- Role: the upper of two arms in an aircraft door hinge. It ties the fuselage shaft to the door shaft, 254 mm apart, and must have no play on the fuselage shaft.
- Datum: the door shaft's shoulder plane. Heights go up.
- Fuselage shaft: a land from 14.4 to 33.4, flats 14.17 apart along the arm, 18.83 across its arcs, corner radii 4.9, root radius 1 at the foot of the flats. A tapped 10-32 hole lies square to the flats at 23.9.
- Door shaft: shoulder 25.4 across at 0; 27-tooth spline, module 0.8, 25°, from 13 to 30; tip 15.82 across, up to 57.
- A fixed boss, 40 across on the fuselage axis, reaches up to 9.7.
- Two cover fixings press into 6.35 holes, 120 and 135.2 from the fuselage axis at height 21.3. They need a wall 4 thick.
- At the door end, a link takes a 14.3 hole right through, 23.4 from the door axis towards the fuselage axis, and a boss round the tip takes thrust at 44.5, 16.8 across.
- Load: 150 N m about the door axis, should this arm take it alone.
- Mass up to 0.5 kg. Outdoors, wet. 400 a year.

The mass limit points to aluminium: this shape is about 0.4 kg in 7075-T6 and would be 1.1 kg in steel. At 400 a year I mill it from plate rather than pay for forging dies.

Zero play calls for a split nose. The slot is 0.06 mm over the land, and a 1/4-28 bolt across a 1.6 mm slit draws it shut. The seats for that bolt are cut square to it. A counterbored hole in one jaw takes the 10-32 bolt that stops the arm sliding off. The slot's edges have a 1.2 mm chamfer, which clears the land's 1 mm root radius; a 0.7 mm chamfer would catch it by 0.05 mm, which can keep the jaws off the flats.

The beam is pocketed from both sides to an I-section, with the 4 mm web the cover fixings need and 2.6 mm rims. At the neck, 23.8 wide, 150 N m gives 150,000 / 500 = 300 MPa, against a yield near 460. The head steps up to 14.4, which clears the boss by 4.7.

The spline is broached, with 3 mm of chip room beyond the teeth. Anodising protects the whole arm, and paint all but the spline, the slot, the holes, the thrust boss and the bolt seats, which are masked: at some 0.05 mm a face, paint would fill the 0.06 mm of play in the slot and round the door shaft's tip.

The model, in CadQuery:

```python
"""Upper arm."""

import math
import cadquery as cq

SPAN = 254
LAND_D = 18.83
LAND_W = 14.17
LAND_R = 4.9
LAND_H = 19
PINCH = dict(d=6.33, pitch=25.4 / 28, grip=27, thread=10.8, head=(11, 3.2), nut=(11.1, 8.3), washer=11.9, hole=6.6)
LAND_BOLT = dict(d=4.82, pitch=25.4 / 32, grip=11.1, thread=8.2, head=(8.7, 2.6), washer=9, hole=5)
LAND_SEAT = 12.8
LAND_SEAT_D = 11
BLOCK_H, BLOCK_END, BLOCK_R, ROOT_OUT, NECK_OUT, FLARE_X = 42, -SPAN - 17, 25, 37.5, 35.4, -49
HEAD_X, HEAD_W, HEAD_IN, HEAD_R, NOSE_X, NOSE_BEVEL = -21.5, 32, 14.4, 9.5, 36.8, 4.5
HEAD_OUT, HEAD_MID = HEAD_IN + LAND_H, HEAD_IN + LAND_H / 2
PLAN = [(BLOCK_END, 7.5), (BLOCK_END + 10, 17.5), (-SPAN, 17.5), (-SPAN + 39, 15),  # (x, half width)
        (FLARE_X - 17, 11.9), (FLARE_X, 11.9), (FLARE_X + 20, HEAD_W / 2), (NOSE_X, HEAD_W / 2)]
UPPER_ARM = dict(block_in=43, block_out=39, root_in=2.7, neck_in=10.6, pocket=(47 - SPAN, -31.5))
WEB_T, RIM_T, FLOOR_R = 4, 2.6, 1.5  # the far pocket is like the near one
POCKET_R = 9.5
LINK_D, LINK_X, BOSS_TOP_D, BOSS_H = 14.3, 23.4 - SPAN, 16.8, 2.5
CLAMP_PLAY, CLAMP_CHAMFER, SLIT_W, RELIEF_X, RELIEF_R = 0.06, 1.2, 1.6, 12, 5  # the chamfer clears the land's root radius of 1
PINCH_X, PINCH_TILT, NEAR_SEAT, FAR_SEAT = 23.4, 11, 10.9, 13.9
INSERT_X, INSERT_Z = (-135.2, -120), 21.3
INSERT_HOLE = 6.35
PIN_D = 25.4
PIN_TIP_HOLE = 15.88
MODULE = 0.8
TEETH = 27
PRESSURE_ANGLE = 25
SPLINE_Z = 13
SPLINE_END = 30
BROACH_MINOR, BROACH_MAJOR = [MODULE * (TEETH + k) for k in (-1.5, 2.5)]
CLEAR_D = 23.8
CHIP_ROOM = 3


def spline_outline(root, tip):
    """Involute teeth between those diameters, the first on +x."""
    pitch_d, angle = MODULE * TEETH, math.radians(PRESSURE_ANGLE)
    step = 2 * math.pi / TEETH

    def on_circle(d, turn):
        return d / 2 * math.cos(turn), d / 2 * math.sin(turn)

    def flank(d, side, turn):
        here = math.acos(pitch_d * math.cos(angle) / d)
        half = math.pi * MODULE / 2 / pitch_d + math.tan(angle) - angle - math.tan(here) + here
        return on_circle(d, turn + side * half)

    outline = cq.Workplane("XY", origin=(-SPAN, 0, 0)).moveTo(*flank(root, -1, 0))
    for tooth in range(TEETH):
        turn = tooth * step
        outline = (
            outline
            .threePointArc(flank(pitch_d, -1, turn), flank(tip, -1, turn))
            .threePointArc(on_circle(tip, turn), flank(tip, 1, turn))
            .threePointArc(flank(pitch_d, 1, turn), flank(root, 1, turn))
            .threePointArc(on_circle(root, turn + step / 2), flank(root, -1, turn + step))
        )
    return outline.close()


def land_outline(play=0):
    return (
        cq.Sketch()
        .circle((LAND_D + play) / 2)
        .rect(2 * LAND_D, LAND_W + play, mode="i")
        .vertices(">Y or <Y")
        .fillet(LAND_R + play / 2)
    )


def blend(radius, step):
    """The length over which an arc leaves a face and rises by the step."""
    return math.sqrt(2 * radius * step - step**2)


def beam_corners(block_in, block_out, root_in, neck_in, **_):
    """Root and neck of the beam's inner face, then neck and root of its outer face."""
    return [(block_in - SPAN + blend(BLOCK_R, root_in), root_in), (HEAD_X - blend(HEAD_R, HEAD_IN - neck_in), neck_in),
            (HEAD_X - blend(HEAD_R, NECK_OUT - HEAD_OUT), NECK_OUT), (block_out - SPAN + blend(BLOCK_R, BLOCK_H - ROOT_OUT), ROOT_OUT)]


def arm_side(arm):
    a, b, c, d = beam_corners(**arm)
    return (
        cq.Workplane("XZ")
        .moveTo(arm["block_out"] - SPAN, BLOCK_H)
        .lineTo(BLOCK_END, BLOCK_H)
        .lineTo(BLOCK_END, 0)
        .lineTo(arm["block_in"] - SPAN, 0)
        .radiusArc(a, BLOCK_R)
        .lineTo(*b)
        .radiusArc((HEAD_X, HEAD_IN), HEAD_R)
        .lineTo(NOSE_X, HEAD_IN)
        .lineTo(NOSE_X, HEAD_MID)
        .lineTo(NOSE_X - NOSE_BEVEL, HEAD_OUT)
        .lineTo(HEAD_X, HEAD_OUT)
        .radiusArc(c, HEAD_R)
        .lineTo(*d)
        .radiusArc((arm["block_out"] - SPAN, BLOCK_H), BLOCK_R)
        .close()
    )


def arm_pocket(arm):
    a, b, c, d = beam_corners(**arm)
    x0, x1 = arm["pocket"]

    def on(p, q, x, rim):
        return x, p[1] + (q[1] - p[1]) * (x - p[0]) / (q[0] - p[0]) + rim

    return [on(a, b, x0, RIM_T), on(a, b, x1, RIM_T), on(c, d, x1, -RIM_T), on(c, d, x0, -RIM_T)]


arm = UPPER_ARM

pocket = (
    cq.Workplane("XZ")
    .workplane(offset=WEB_T / 2)
    .polyline(arm_pocket(arm))
    .close()
    .extrude(HEAD_W)
    .edges("|Y")
    .fillet(POCKET_R)
    .faces(">Y")
    .edges()
    .fillet(FLOOR_R)
    .mirror("XZ", union=True)
)
plan = cq.Workplane("XY").polyline([(x, -y) for x, y in PLAN] + PLAN[::-1]).close().extrude(BLOCK_H)
part = arm_side(arm).extrude(HEAD_W, both=True).intersect(plan).cut(pocket)

# Thrust boss, splined socket and link hole at the door end
part = (
    part
    .union(cq.Solid.makeCone(PIN_D / 2, BOSS_TOP_D / 2, BOSS_H, pnt=cq.Vector(-SPAN, 0, BLOCK_H)))
    .cut(cq.Workplane("XY", origin=(-SPAN, 0, 0)).circle(PIN_TIP_HOLE / 2).extrude(BLOCK_H + BOSS_H))
    .cut(spline_outline(BROACH_MINOR, BROACH_MAJOR).extrude(SPLINE_END))
)
for z, depth in ((0, SPLINE_Z), (SPLINE_END, CHIP_ROOM)):
    part = part.cut(cq.Workplane("XY", origin=(-SPAN, 0, z)).circle(CLEAR_D / 2).extrude(depth))
part = part.cut(cq.Workplane("XY", origin=(LINK_X, 0, 0)).circle(LINK_D / 2).extrude(BLOCK_H))

# Split clamp, with both bolt seats square to the tilted pinch bolt
part = (
    part
    .cut(cq.Workplane("XY").placeSketch(land_outline(CLAMP_PLAY)).extrude(BLOCK_H))
    .edges(cq.selectors.BoxSelector((-LAND_D, -LAND_W, 0), (LAND_D, LAND_W, BLOCK_H), boundingbox=True))
    .edges("not |Z")
    .chamfer(CLAMP_CHAMFER)
    .cut(cq.Workplane("XY").box(NOSE_X, SLIT_W, BLOCK_H, centered=(False, True, False)))
)
far_seat = (
    cq.Workplane("XY", origin=(FLARE_X, FAR_SEAT, HEAD_MID))
    .box(SPAN, HEAD_W, 2 * LAND_H, centered=(False, False, True))
)
pinch_hole = (
    cq.Workplane("XZ", origin=(PINCH_X, 0, HEAD_MID))
    .circle(PINCH["hole"] / 2)
    .extrude(HEAD_W, both=True)
)
pinch_cut = (
    cq.Workplane("XY", origin=(RELIEF_X, -NEAR_SEAT - HEAD_W, HEAD_MID))
    .box(NOSE_X, HEAD_W, 2 * LAND_H, centered=(False, False, True))
    .edges("|Z")
    .fillet(RELIEF_R)
    .union(far_seat)
    .union(pinch_hole)
    .rotate((0, 0, HEAD_MID), (1, 0, HEAD_MID), PINCH_TILT)
)
part = (
    part
    .cut(pinch_cut)
    .copyWorkplane(cq.Workplane("ZX", origin=(0, HEAD_W / 2, HEAD_MID)))
    .cboreHole(LAND_BOLT["hole"], LAND_SEAT_D, HEAD_W / 2 - LAND_SEAT, HEAD_W / 2)
)
inserts = (
    cq.Workplane("XZ")
    .pushPoints([(x, INSERT_Z) for x in INSERT_X])
    .circle(INSERT_HOLE / 2)
    .extrude(HEAD_W, both=True)
)

result = part.cut(inserts)
```
